A rail trolley has a roller on each side of the rail's fin to keep it upright. Design the plate that carries one roller's pin at the pin's head end. It must come out, roller and all, for service.

It sits between two end plates, 8 mm thick and 67.5 mm apart. Each has a notch 14.1 mm wide, open at the foot and centred on the pin, and 5.5 mm screw holes 14 mm either side of it, 5 mm from the face on which the roller stands. The pin's seat is 15.04 mm across. Its head is 22 mm across and 3 mm thick, and must not stand out. A bridge holds the pin's other end.

With the bridge taking half, your plate sees 3.1 kN, square to the fin and across the notches. It lives outdoors. Volume: 80 a year.

The notches should carry the 3.1 kN, and the screws only keep the shelf in. So the plate has a 14 mm tab at each end, with 0.1 mm of play in its notch. Round reliefs at the tabs' roots let the shoulders pass close to the end plates, over a length of 67.4.

I take 10 mm plate of 6061-T6. It leaves 7 mm of bore for the pin, lead-in included, under a recess 23 across and 3 deep, which hides the head. It also gives 2.5 mm of metal on each side of the M5 threads in its edges. The 15 mm bore makes a press fit on the pin.

A width of 42 leaves 4.5 mm outside the screws, which stand 14 mm off the middle.

The outline is cut by laser, tabs and pin seat are milled, and the edge holes are drilled in a jig. Anodising protects it.

The part in FreeCAD (millimetres):

```python
"""Roller shelf."""

import math
import FreeCAD as App
import Part
from FreeCAD import Vector

TAP_DRILL = {5: 4.2, 8: 6.8}
SCREW = 5  # all button heads are M5; those in tapped holes take thread locker and 4 N m
TAP_DEPTH = 14
DRILL_DEPTH = 18
LEAD_IN = 0.5
FIT_PLAY = 0.1  # between the milled flanks of slots and what they carry: these place the wheels and take their loads, and nothing is set by hand
RELIEF_D, RELIEF_IN = 4.4, 1.4  # round reliefs in the corners of slots and tabs, and how far their centres lie from each flank
GUIDE_BEARING = (15, 35, 11, 21.4)  # ISO 15, 6202
PLATE_T = 8
BODY_L = 67.5  # clear between the end plates
BODY_FACE = BODY_L / 2 + PLATE_T
SHELF_W = 42
SHELF_T = 10
SHELF_TAB = 14
SHELF_L = BODY_L - FIT_PLAY
SHELF_SCREW_X = 14  # as the screw holes in the end plates
PIN_HEAD_T = 3
PIN_RECESS_D = 23


def blind_hole(d, depth, drill, drill_depth):
    """Down from z = 0: the tapped or reamed length, the drill's hole below it and the drill's point."""
    down = Vector(0, 0, -1)
    point = drill / 2 / math.tan(math.radians(59))
    hole = Part.makeCylinder(d / 2, depth, Vector(0, 0, 0), down)
    hole = hole.fuse(Part.makeCylinder(drill / 2, drill_depth - depth, Vector(0, 0, -depth), down))
    return hole.fuse(Part.makeCone(drill / 2, 0, point, Vector(0, 0, -drill_depth), down))


def tapped_hole():
    return blind_hole(SCREW, TAP_DEPTH, TAP_DRILL[SCREW], DRILL_DEPTH)


def tabbed_plate(length, width, thickness):
    """A plate that lies between the end plates, with a tab in each."""
    x, y, c = BODY_FACE, SHELF_TAB / 2, 2 * LEAD_IN
    corners = [
        (x, y - c), (x - c, y), (c - x, y), (-x, y - c),
        (-x, c - y), (c - x, -y), (x - c, -y), (x, c - y),
    ]
    points = [Vector(px, py, 0) for px, py in corners]
    tabs = Part.Face(Part.makePolygon(points + points[:1])).extrude(Vector(0, 0, thickness))
    body = Part.makeBox(length, width, thickness, Vector(-length / 2, -width / 2, 0))
    plate = body.fuse(tabs).removeSplitter()
    for i in (-1, 1):
        for j in (-1, 1):
            centre = Vector(i * (length / 2 + RELIEF_IN), j * (SHELF_TAB / 2 + RELIEF_IN), 0)
            plate = plate.cut(Part.makeCylinder(RELIEF_D / 2, thickness, centre))
    return plate


# Carries a fin roller on its face at z = 0. Its tabs take the load; its screws only keep it in
shelf = tabbed_plate(SHELF_L, SHELF_W, SHELF_T)

pin_r = GUIDE_BEARING[0] / 2
recess_z = SHELF_T - PIN_HEAD_T
shelf = shelf.cut(Part.makeCylinder(pin_r, SHELF_T))
shelf = shelf.cut(Part.makeCylinder(PIN_RECESS_D / 2, PIN_HEAD_T, Vector(0, 0, recess_z)))
shelf = shelf.cut(Part.makeCone(pin_r, pin_r + LEAD_IN, LEAD_IN, Vector(0, 0, recess_z - LEAD_IN)))

for end in (-1, 1):
    for side in (-1, 1):
        hole = tapped_hole()
        hole.Placement = App.Placement(
            Vector(end * SHELF_L / 2, side * SHELF_SCREW_X, SHELF_T / 2),
            App.Rotation(Vector(0, 1, 0), end * 90),
        )
        shelf = shelf.cut(hole)

result = shelf.removeSplitter()
Part.show(result)
```
